The end covers of a warehouse robot wrap round its corners, and each free wing needs something firm to plug into. Four posts a robot make 4,000 a year.
- The wing has an 8.2 mm peg, which enters level from the cover's side.
- The peg goes into a rubber grommet made for a 12 mm hole in 3 mm sheet. Its centre is 105 mm above the deck.
- Deck: two M5 threads in line with the peg, 17 and 33 mm behind the grommet's face.
- A side skirt stands 12.5 mm from the peg's axis, and a light sits 118 mm above the deck.
- A hand may push the wing with 50 N along the peg.
- Indoors, on floors that are mopped.

The grommet asks for 3 mm sheet standing square to the peg, and the screws for a flat foot behind it. One bend gives both, so the post is an L of laser-cut S235.

It is 22 mm wide. Half of that is 11 mm, which leaves 1.5 to the skirt, and 5 mm of steel remains on each side of the 12 mm hole. The top ends at 116 mm, 2 below the light.

A push of 50 N at 105 mm bends the foot of the upright with 50 × 105 / 33 mm³ = 159 MPa. Mild steel stands that, and the tip gives by about 2 mm.

The foot runs 41 mm back and has two 5.5 mm holes. Two screws in line with the peg stop the post from twisting, and their play lets it be squared up. Zinc plating follows bending, so the cut edges are covered too.

The part in CadQuery (millimetres):

```python
"""Wing post."""

import cadquery as cq

CLEAR = {3: 3.4, 4: 4.5, 5: 5.5, 6: 6.6, 8: 9, 10: 11}  # clearance holes, ISO 273
SHEET, BEND = 3, 3  # thickness, and inside radius of the bend

GROMMET_HOLE = 12
DECK_Z = 53
CREASE_Z = 171
WALL = 3
WING_FEET = (-17, -33)
WING_PEG = 20
WING_PEG_Z = CREASE_Z - WALL - WING_PEG / 2
WING_EYE = (0, 0, WING_PEG_Z - DECK_Z)

foot_end = WING_FEET[1] - 8
top = WING_PEG_Z - DECK_Z + 11

strip = (
    cq.Workplane("XZ")
    .polyline([(foot_end, 0), (0, 0), (0, top), (-SHEET, top), (-SHEET, SHEET), (foot_end, SHEET)])
    .close()
    .extrude(22 / 2, both=True)
    .edges(cq.selectors.NearestToPointSelector((0, 0, 0)))
    .fillet(BEND + SHEET)
    .edges(cq.selectors.NearestToPointSelector((-SHEET, 0, SHEET)))
    .fillet(BEND)
)

feet = cq.Workplane("XY").pushPoints([(x, 0) for x in WING_FEET]).circle(CLEAR[5] / 2).extrude(SHEET)
eye = cq.Workplane("YZ", origin=WING_EYE).circle(GROMMET_HOLE / 2).extrude(SHEET, both=True)

result = strip.cut(feet).cut(eye)
```
